This part carries a soft polyurethane suction cup and joins it to the fitting above. Measure depths down from the joint face.

- Fitting: a flat face 54.2 mm across, and a 23.9 mm spigot 4.2 mm long. An O-ring of 1.5 mm cord sits on it in a 21.7 mm groove, 1.1 to 3.1 mm down.
- Clamp ring: a 55 mm channel. Its lower lip is 49.8 mm across inside and reaches 5.3 mm down; the lip's 30° cone would meet 49 mm across at 2.8 mm and rises outward.
- Cup: top at 5.5 mm, 59 mm across, then a 34° skirt. Its roof, of 150 mm radius, lies 6.9 mm down at a 15 mm air hole. Leave at least 0.7 mm of polyurethane everywhere, and back the roof and the skirt's root.

The ring squeezes with 990 N. The cup pulls 330 N. We build 5,000 a year.

A soft collar would creep under 990 N, so this is aluminium 6061-T6, turned from bar on both sides.

The rim is 54.2 mm across, 0.4 mm short of the channel all round, with a 30° cone beneath, so only the cone bears. The 49 mm neck clears the ring's lip by 0.4 mm.

The bore is 24 mm, which squeezes the O-ring into 1.15 mm. Its 25° lead-in opens to 24.8 mm, wider than the fitted O-ring. At 4.4 mm deep it clears the spigot's end by 0.2 mm, so the joint faces meet.

The 64 mm foot backs roof and skirt; its underside follows the roof 1.2 mm above it. At the neck it is 1.19 mm thick. All 330 N at its edge would give 330 × 7.5 / (π × 49 × 1.19² / 6) = 68 MPa, far below yield. Six drilled 2.5 mm holes let the polyurethane key through, and a primer helps it bond.

CAD program (FreeCAD, mm):

```python
"""Plate. Heights are measured up from the plane of the cup's lip; the joint face is at 13."""

import FreeCAD as App
import Part
from FreeCAD import Vector
from math import cos, hypot, pi, radians, sin, sqrt, tan

LIP_D = 77
RIM_H = 1.5
SHOULDER_D = 59
SHOULDER_Z = 7.5  # just clear of the ring
WORK_R = 150  # the most domed work that the cup is rated for; the roof has the same radius
ROOF_D, ROOF_Z = 68, 2.4  # where the roof meets the skirt
THROAT_D = 15
CUP_H = 13
CHANNEL_D = 55  # the ring's channel, which takes a collar of this nominal size
TAKE_UP = 0.4  # radial room behind the ring's flanks, so that only they bear
COLLAR_D = CHANNEL_D - 2 * TAKE_UP
NECK_D = 49  # groove under the rim, for the ring's lower lip
NECK_TOP_Z = 10.2
HOOK_ANGLE = 30  # cone under the rim, too steep for the ring to lock on it
BACKING_D = 64  # the plate's foot
BACKING_EDGE, BACKING_BLEND = 0.4, 1
COVER, SKIN = 1.2, 0.8  # polyurethane under the foot and over it
PILOT_D = 24  # the O-ring seals in this bore
PILOT_DEPTH = 4.4
PILOT_LEAD, PILOT_LEAD_ANGLE = 0.9, 25  # lead-in for the O-ring
KEY_COUNT = 6  # holes in the foot that the polyurethane keys through
KEY_CIRCLE = 53.5
KEY_D = 2.5
LEAD_IN = 0.4


def slope(angle):
    return tan(radians(angle))


def hook_z(d):
    """Height of the cone that the plate's rim and the ring share, at diameter d."""
    return NECK_TOP_Z + (d - NECK_D) / 2 * slope(HOOK_ANGLE)


def roof_z(d, above=0):
    """Height of the domed roof at diameter d, or of the dome that lies so far above it."""
    return ROOF_CENTRE_Z + sqrt((WORK_R + above) ** 2 - (d / 2) ** 2)


ROOF_CENTRE_Z = ROOF_Z - sqrt(WORK_R ** 2 - (ROOF_D / 2) ** 2)
SKIRT_SLOPE = 2 * (SHOULDER_Z - RIM_H) / (LIP_D - SHOULDER_D)
BACKING_Z = SHOULDER_Z - SKIN
BACKING_TOP_D = SHOULDER_D - 2 * SKIN * (hypot(1, SKIRT_SLOPE) - 1) / SKIRT_SLOPE
BACKING_EDGE_Z = BACKING_Z - (BACKING_D - BACKING_TOP_D) / 2 * SKIRT_SLOPE
PILOT_MOUTH_D = PILOT_D + 2 * PILOT_LEAD * slope(PILOT_LEAD_ANGLE)


def point(d, z):
    """The point of the section at diameter d and height z."""
    return Vector(d / 2, 0, z)


def rounding(before, corner, after, radius):
    """Start, middle and end of the arc that rounds a corner between two straight lines."""
    u = (before - corner).normalize()
    v = (after - corner).normalize()
    half = u.getAngle(v) / 2
    reach = radius / tan(half)
    middle = corner + (u + v).normalize() * (radius / sin(half) - radius)
    return corner + u * reach, middle, corner + v * reach


# Dished foot, neck, coned rim and pilot
throat = point(THROAT_D, roof_z(THROAT_D, COVER))
dish_d = (THROAT_D + BACKING_D) / 2
dish_middle = point(dish_d, roof_z(dish_d, COVER))

# The nose is rounded between the dish and the foot's upright edge
nose_d = BACKING_D - 2 * BACKING_EDGE
nose_centre = point(nose_d, roof_z(nose_d, COVER + BACKING_EDGE))
to_dish = (Vector(0, 0, ROOF_CENTRE_Z) - nose_centre).normalize()
outward = Vector(1, 0, 0)
nose = (
    nose_centre + to_dish * BACKING_EDGE,
    nose_centre + (to_dish + outward).normalize() * BACKING_EDGE,
    nose_centre + outward * BACKING_EDGE,
)

foot_edge = point(BACKING_D, BACKING_EDGE_Z)
foot_top = point(BACKING_TOP_D, BACKING_Z)
neck_foot = point(NECK_D, BACKING_Z)
edge = rounding(nose[2], foot_edge, foot_top, BACKING_EDGE)
blend = rounding(foot_edge, foot_top, neck_foot, BACKING_BLEND)

section = [
    Part.Arc(throat, dish_middle, nose[0]).toShape(),
    Part.Arc(*nose).toShape(),
    Part.LineSegment(nose[2], edge[0]).toShape(),
    Part.Arc(*edge).toShape(),
    Part.LineSegment(edge[2], blend[0]).toShape(),
    Part.Arc(*blend).toShape(),
]
section += Part.makePolygon([
    blend[2],
    neck_foot,
    point(NECK_D, NECK_TOP_Z),
    point(COLLAR_D, hook_z(COLLAR_D)),
    point(COLLAR_D, CUP_H - LEAD_IN),
    point(COLLAR_D - 2 * LEAD_IN, CUP_H),
    point(PILOT_MOUTH_D, CUP_H),
    point(PILOT_D, CUP_H - PILOT_LEAD),
    point(PILOT_D, CUP_H - PILOT_DEPTH),
    point(THROAT_D, CUP_H - PILOT_DEPTH),
    throat,
]).Edges
plate = Part.Face(Part.Wire(section)).revolve(Vector(0, 0, 0), Vector(0, 0, 1), 360)

# Key holes through the foot
keys = []
for i in range(KEY_COUNT):
    a = 2 * pi * i / KEY_COUNT
    keys.append(Part.makeCylinder(
        KEY_D / 2, BACKING_Z, Vector(KEY_CIRCLE / 2 * cos(a), KEY_CIRCLE / 2 * sin(a), 0)))
plate = plate.cut(keys)

result = plate
Part.show(result)
```
